- Job: carry the motion of a servo's crank to an equal crank on a drone's tilting rotor head.
- Each crank carries a steel shoulder pin, 6 mm in diameter and 5 mm long under its head, 30 mm from its own axis.
- The two axes are parallel and 48 mm apart. Both cranks must always keep the same angle.
- Motion: 25° each way, up to 150° a second, reversing all through the flight.
- The servo's peak torque is 18 N m, pushing or pulling.
- Play here makes the aircraft hunt, so the joints must stay tight and be cheap to renew.
- Dust, rain and spray; nobody greases it.
- 2,000 a year.

Equal cranks keep equal angles only if the link is as long as the distance between the axes, so the eyes stand 48 mm apart. Both are reamed in one jig, because that distance sets the head's neutral angle.

The force peaks at the ends of travel: 18 N m / (0.030 m × cos 25°) = 660 N. A flat bar 4 mm thick fits the 5 mm pins with 1 mm to spare. The neck is 8 mm wide: 660 N on 32 mm² is 21 MPa. The eyes are 15 mm across with 8 mm holes, which leaves 28 mm² and 24 MPa. These are low stresses, as a part that reverses all day needs. 6 mm fillets lead the neck into the eyes.

The eyes are 8 mm so that thin bronze bushes can be pressed in. Plain bronze won't do: with no grease, and up to 660 N / (6 mm × 4 mm) = 27.5 MPa under the pins, it would soon wear loose. The bushes must be bronze-backed with a PTFE lining, 6 mm inside, 8 mm outside and 4 mm long. These run dry on the steel pins and are renewed when worn.

I laser-cut the blank from 7075-T6 plate, then tumble and anodise it. A flat outline needs no die or mould.

The model, in CadQuery:

```python
"""Tilt link."""

import cadquery as cq

SERVO_Z = -48
LINK_T = 4
LINK_W = 15
LINK_BUSH_D = 8

LINK_HOLES = [(0, y) for y in (0, -SERVO_Z)]


def tilt_link_blank():
    bar = cq.Workplane("XY", origin=(0, -SERVO_Z / 2, 0)).rect(8, -SERVO_Z).extrude(LINK_T)
    link = cq.Workplane("XY").pushPoints(LINK_HOLES).circle(LINK_W / 2).extrude(LINK_T).union(bar)
    return link.edges("|Z").edges(cq.selectors.BoxSelector((-5, 0, 0), (5, -SERVO_Z, LINK_T))).fillet(6)


def make_tilt_link():
    return (
        tilt_link_blank()
        .faces(">Z")
        .workplane(origin=(0, 0, LINK_T))
        .pushPoints(LINK_HOLES)
        .hole(LINK_BUSH_D)
    )


result = make_tilt_link()
```
